Inside a robot's dirty-water tank, an air filter hangs from a polypropylene chamber that plugs onto an upright suction pipe. The chamber is open on top. Close it for good, airtight, and give the user something to lift the whole filter out by.

Datum: the pipe's axis at its top rim. The pipe is 32 outside, 28 inside; its top 3 are bevelled outside at 18 degrees, which leaves a rim 1 wide. The chamber's rim is 21 up, on a wall 2 thick. Its outline is an egg: radius 20.6 about the pipe, 41.4 about a point 57 to the side. An O-ring of 2.5 mm section lies round the pipe, its middle 8 below the pipe's rim, in a groove 36 across and open upward, whose wall ends 4 below that rim; it must not climb out. Under the groove the chamber is a socket with 0.5 of play, down to 14 below the pipe's rim. The chamber must also rest on the pipe at the right height. The tank's lid closes 82 up. Lifting takes perhaps 50 N. Dirty water, suction of 7.5 kPa. 1,000 a year.

The cover does three jobs, and one moulding can do them all, but for a loose ring over the O-ring. It is polypropylene, like the chamber, so that the two can be welded on a hot plate, airtight without a gasket. A plate 2.5 thick follows the egg.

Three legs reach down 21 to the pipe's rim and set the height, and air passes between them. A thin toe on each leg goes on outside the pipe for 2.3, and holds down a loose polypropylene ring, which keeps the O-ring in its groove all round. Longer toes alone wouldn't: they are 2 wide, and leave 34 of O-ring free between them. The pipe's bevel pushes the O-ring up as the chamber goes on, and some 0.01 N per mm bows it the 4 that it takes to leave the groove. The loose ring is 32.6 inside, 35.2 outside and 4 high, and is laid on the O-ring before the cover is welded on.

The weld also needs something to melt. The hot plate takes some 0.5 off each part. From a flat plate the chamber would sit 1 too high, and the O-ring, with 0.45 to spare, would be pinched. So the plate has a ridge on its underside, 1 high and 2 wide, along the chamber's wall.

The grip is an upright fin, 3 thick at its foot, 1.9 at its top and 40 long, over the pipe's axis, with a 26 mm hole for a finger. The wide end of the egg has more room for it, but is the wrong place: there it pulls 57 beside the pipe, which guides the chamber over only 10 of height. A pull of 50 N then wedges the chamber with 50 x 57 / 10 = 285 N at each end, and at a friction of 0.2 these hold 114 N, so the filter jams. Over the pipe the fin can't be much longer than 40 and stay on the plate. It ends 5 under the lid. Should the filter ride up, the lid stops it while the O-ring's middle is still 3 below the pipe's rim, just where the bevel begins. The hole needs one slide in the mould; everything else draws straight. The loose ring is a part of its own, and isn't in the model below.

CAD program (CadQuery, mm):

```python
"""Filter cover. Its three legs stand on the standpipe, and their toes hold down a loose ring, which keeps the O-ring in. The lid keeps the whole filter down by its grip.

Drawn in the robot's coordinates, z up: the pipe's axis at its top rim lies at (-76, -42, 873)."""

import math
import cadquery as cq

LEFTWARD = (1, 0, 0)
RIB_DRAFT = 0.6
RIB = 2.5
SHELF_Z = 470
MANHOLE_TOP = 500
LID_SPIGOT = (15, 1.5)
STANDPIPE = (32, 2, 428)
STUB_Z = 445
FAN_AT, FILTER_AT = (-76, -42), (-19, -42)  # the suction pipe's axis, and the middle of the egg's wide end
HEAD_Z = (857, 894)
HEAD_R = (20.2, 41)
PIPE_RING_Z = 865
LOOSE_RING_H = 4  # it lies between the toes and the O-ring, 32.6 inside and 35.2 outside
WELD_RIDGE = (1, 2)  # high and wide


def slope(degrees):
    return math.tan(math.radians(degrees))


LID_Z = SHELF_Z + MANHOLE_TOP
LID_UNDER = LID_Z - LID_SPIGOT[0]


def fin(long, z0, z1, at=(0, 0)):
    """An upright grip along y, with round upper corners."""
    return (
        cq.Workplane(origin=(*at, z0))
        .rect(RIB + 0.5, long)
        .extrude(z1 - z0, taper=RIB_DRAFT)
        .edges("|X and >Z")
        .fillet(10)
    )


def head_outline(grow, z):
    """An egg about the suction pipe and the middle of its wide end."""
    small, large = (r + grow for r in HEAD_R)
    (fan_x, y), filter_x = FAN_AT, FILTER_AT[0]
    sine = (large - small) / (filter_x - fan_x)
    cosine = math.sqrt(1 - sine**2)
    return (
        cq.Workplane(origin=(0, 0, z))
        .moveTo(fan_x - small * sine, y + small * cosine)
        .threePointArc((fan_x - small, y), (fan_x - small * sine, y - small * cosine))
        .lineTo(filter_x - large * sine, y - large * cosine)
        .threePointArc((filter_x + large, y), (filter_x - large * sine, y + large * cosine))
        .close()
        .val()
    )


def head(grow, z0, z1, draft=RIB_DRAFT):
    """A moulded egg that narrows from z0 toward z1."""
    sections = [head_outline(grow - abs(z - z0) * slope(draft), z) for z in (z0, z1)]
    return cq.Workplane(obj=cq.Solid.makeLoft(sections, True))


def filter_grip_hole():
    r, deep = 13, 4
    start = cq.Vector(FAN_AT[0] - deep / 2, FAN_AT[1], LID_UNDER - 26)
    return cq.Workplane(obj=cq.Solid.makeCone(r, r + deep * slope(RIB_DRAFT), deep, start, cq.Vector(*LEFTWARD)))


def weld_ridge():
    """Lies on the chamber's wall. The hot plate melts half its height, and as much of the chamber's rim."""
    (high, wide), root = WELD_RIDGE, HEAD_Z[1]
    return head(0.3, root, root - high).cut(head(0.3 - wide, root, root - high, -RIB_DRAFT))


def legs(radius, width, height, z0, z1):
    """Three moulded prisms around the suction pipe's axis, from z0 down to z1."""
    return (
        cq.Workplane(origin=(*FAN_AT, z0))
        .polarArray(radius, 60, 360, 3)
        .rect(width, height)
        .extrude(z1 - z0, taper=RIB_DRAFT)
    )


top, (d, _, length) = HEAD_Z[1], STANDPIPE
rim = STUB_Z + length
result = (
    head(0.4, top, top + RIB)
    .union(weld_ridge())
    .union(fin(40, top + RIB, LID_UNDER - 5, FAN_AT))
    .cut(filter_grip_hole())
    .union(legs(d / 2 - 0.1, 4, RIB, top, rim))
    .union(legs(d / 2 + 0.95, 1.3, 2, rim, PIPE_RING_Z + 1.7 + LOOSE_RING_H))
)
```
